Two of these, one on each side, hold a 700 g relay in a steel door. The installer pushes them on from behind and must be able to release them.
Datum: the door's front face and the case's flat side; depths run to the rear.
- Door 1 to 2.5 mm thick; the edge of its cut-out is 1 mm from the case side.
- The case side has a seat 9.7 mm wide and 1 mm deep, from depth 11.6 to 19.8 mm.
- In front of the door, the frame has a slot 1.2 mm wide against the case side, 6.3 mm deep.
- The pair must pull the frame onto its seal with 55 to 80 N over the whole range of doors.
- Stay within 7.75 mm of the case side, so that units can stand frame to frame.
- 40,000 a year.

A screw clamp would give more force but takes longer to fit, and 40 N a clip is within reach of a bent strip. The clip is stamped from 0.8 mm C45, formed soft and then hardened.

A bow 83.3 mm long presses on the door with two feet, 20 N each at most. Its strip is 5.5 mm wide, and the lever from the back's edge to the foot's end is 33.6 mm: 20 x 33.6 / (5.5 x 0.8² / 6) = 1,150 MPa. That calls for spring hardness, about 46 HRC. The program's result is the fitted shape on a 1 mm door; the clip is formed and hardened to the free shape, free_clip.

The range of pull sets the slope of the bow's arms, 35°. A foot gains 3.2 N per mm, so the 1.5 mm between the thinnest and the thickest door adds 19 N to the pair, and 25 N is allowed. Arms at 40° would be shorter and gain 4.8 N per mm, or 29 N for the pair. The free feet stand 4.6 mm further forward than the fitted ones, for 59 N on a 1 mm door and 78 N on a 2.5 mm one; a clip made to the fitted shape would not press on a 1 mm door at all. The free feet are also tipped forward by 17°: the load turns them back by up to 16°, and they must bear on their ends to have the full lever. These sums take the bow's root as rigid, so the free angle is trimmed to the pull measured on the first clips.

A pawl 7 mm wide, cut free from the 16 mm back and bent in by 7°, drops about 0.86 mm into the seat and takes the reaction end-on. To release the clip, a 4 mm screwdriver is pushed from behind into the 2 mm gap between the case and the bow and turned: it lifts the clip's rear end, and the pawl with it. The back runs on as a tongue, through the cut-out and 5.5 mm into the frame's slot, so the bow cannot tip the clip off the case.

CAD program (build123d, mm):

```python
"""Panel clip. x = 0 is the case side; z runs forward, with the door's front face at z = 105 (PANEL).

The result is the clip fitted on a 1 mm door; free_clip is the shape to make.
"""

from math import radians, tan
from build123d import *

PANEL = 105
SEAT = (9.7, 8.2)
SEAT_Z = (74.3, 89.3)
CLIP_T, CLIP_R, CLIP_W, CLIP_OUT, CLIP_TIP = 0.8, 1.2, 16, 7.5, PANEL + 5.5
PAWL_W, PAWL_L, PAWL_SLIT, PAWL_ANGLE = 7, 7, 1.2, 7
BOW_ROOT = 9.5
BOW_ANGLE = 35  # steeper arms are too stiff for doors of 1 to 2.5
BOW_FOOT = 3
BOW_FREE, FOOT_TIP = 4.6, 0.9  # free, a foot's end stands this much further forward, and this much ahead of its bend
PAWL_END = SEAT_Z[1] - SEAT[1] / 2
BOW_Z = (PAWL_END - 2, PANEL - 1 - CLIP_T / 2)
CUT = Mode.SUBTRACT


def rects(w, h, z, at=((0, 0),), r=0):
    with BuildSketch(Plane.XY.offset(z)) as sketch:
        with Locations(*at):
            RectangleRounded(w, h, r) if r else Rectangle(w, h)
    return sketch.sketch


def strip(plane, points, t, r):
    """Section of a bent strip along its middle line."""
    with BuildSketch(plane) as sketch:
        with BuildLine():
            FilletPolyline(*points, radius=r + t / 2)
        trace(line_width=t)
    return sketch.sketch


def clip_lines():
    """Middle lines of a panel clip's back and pawl (x, z), and of its bow (y, z)."""
    x, knee = CLIP_T / 2, BOW_ROOT + (BOW_Z[1] - BOW_Z[0]) / tan(radians(BOW_ANGLE))
    arm = [(BOW_ROOT, BOW_Z[0]), (knee, BOW_Z[1]), (knee + BOW_FOOT, BOW_Z[1])]
    return ([(x, CLIP_TIP), (x, BOW_Z[0]), (CLIP_OUT, BOW_Z[0])],
            [(x, CLIP_TIP), (x, PAWL_END + PAWL_L), (x - PAWL_L * tan(radians(PAWL_ANGLE)), PAWL_END + 0.05)],
            [(-y, z) for y, z in arm[::-1]] + arm)


def free_bow():
    """Middle line of the free bow (y, z), its arms and feet as long as the fitted ones."""
    rise = BOW_Z[1] - BOW_Z[0]
    run, free_rise = rise / tan(radians(BOW_ANGLE)), rise + BOW_FREE - FOOT_TIP
    knee = BOW_ROOT + (run**2 + rise**2 - free_rise**2) ** 0.5
    end = knee + (BOW_FOOT**2 - FOOT_TIP**2) ** 0.5
    arm = [(BOW_ROOT, BOW_Z[0]), (knee, BOW_Z[0] + free_rise), (end, BOW_Z[1] + BOW_FREE)]
    return [(-y, z) for y, z in arm[::-1]] + arm


back, pawl, bow = clip_lines()
with BuildPart() as clip:
    extrude(strip(Plane.XZ, back, CLIP_T, CLIP_R), CLIP_W / 2, both=True)
    extrude(rects(2 * (CLIP_T + CLIP_R), PAWL_W + 2 * PAWL_SLIT, 0), PAWL_END + PAWL_L + PAWL_SLIT, mode=CUT)
    extrude(strip(Plane.XZ, pawl, CLIP_T, CLIP_R), PAWL_W / 2, both=True)
    with BuildPart(mode=Mode.PRIVATE) as free_clip:  # as it is formed and hardened
        add(clip.part)
        extrude(strip(Plane.YZ.offset(CLIP_OUT), free_bow(), CLIP_T, CLIP_R), CLIP_OUT - CLIP_T - CLIP_R, dir=(-1, 0, 0))
    extrude(strip(Plane.YZ.offset(CLIP_OUT), bow, CLIP_T, CLIP_R), CLIP_OUT - CLIP_T - CLIP_R, dir=(-1, 0, 0))

result = clip.part
```
